- A table with two decks lifts sheet pallets. This beam ties its two upright side plates together and keeps them from leaning inward.
- Side plates: 25 thick, 460 high, inner faces 2500 apart.
- Pallet wheels load each side with up to 20 kN, 88 inside the plate's inner face. The lifting points lie 125 outside its outer face.
- Three beams along the table share the task.
- Room: a pallet's underside passes 130 above the side plates' lower edge. A safety scanner looks through between 65 and 125 below that edge.
- 120 a year.

The wheels press inside the side plates and the cylinders lift outside them, so each side wants to roll inward. The lever is 88 + 25 + 125 = 238 mm. At 20 kN that is 4.8 kN m a side, or 1.6 kN m for each of the three beams.

I use 100 × 100 × 6 square tube in S235. Its section modulus is about 62,000 mm³, so the bending stress is 26 MPa. Stiffness matters more than that figure, because a leaning side plate would tilt its rails.

The beam sits level with the lower edge of the side plates. With 100 mm of height it leaves 30 mm under the pallet, and it takes nothing from the scanner's view below.

It is sawn square to 2500 and welded all round at both ends. The underside is flush with the side plates' lower edges, so a fillet finds no ledge there, and that wall is the one in tension. Its two ends are therefore ground to a 5 mm bevel at 45° before welding, and the weld fills it flush. It needs no holes, end plates or brackets, and the beams are interchangeable.

The part in CadQuery (millimetres):

```python
"""Lift beam. It lies along x; the origin is the middle of the tube, 50 above the side plates' lower edge."""

import cadquery as cq

WEB_INNER = 1250
LIFT_BEAM = (100, 100, 6)


def hollow_section(plane, size, length):
    """Rectangular tube (width, height, wall) with corners of twice the wall."""
    w, h, wall = size
    outer = cq.Workplane(plane).rect(w, h).extrude(length / 2, both=True).edges("|X").fillet(2 * wall)
    inner = (
        cq.Workplane(plane)
        .rect(w - 2 * wall, h - 2 * wall)
        .extrude(length / 2, both=True)
        .edges("|X")
        .fillet(wall)
    )
    return outer.cut(inner)


result = hollow_section("YZ", LIFT_BEAM, 2 * WEB_INNER)
```
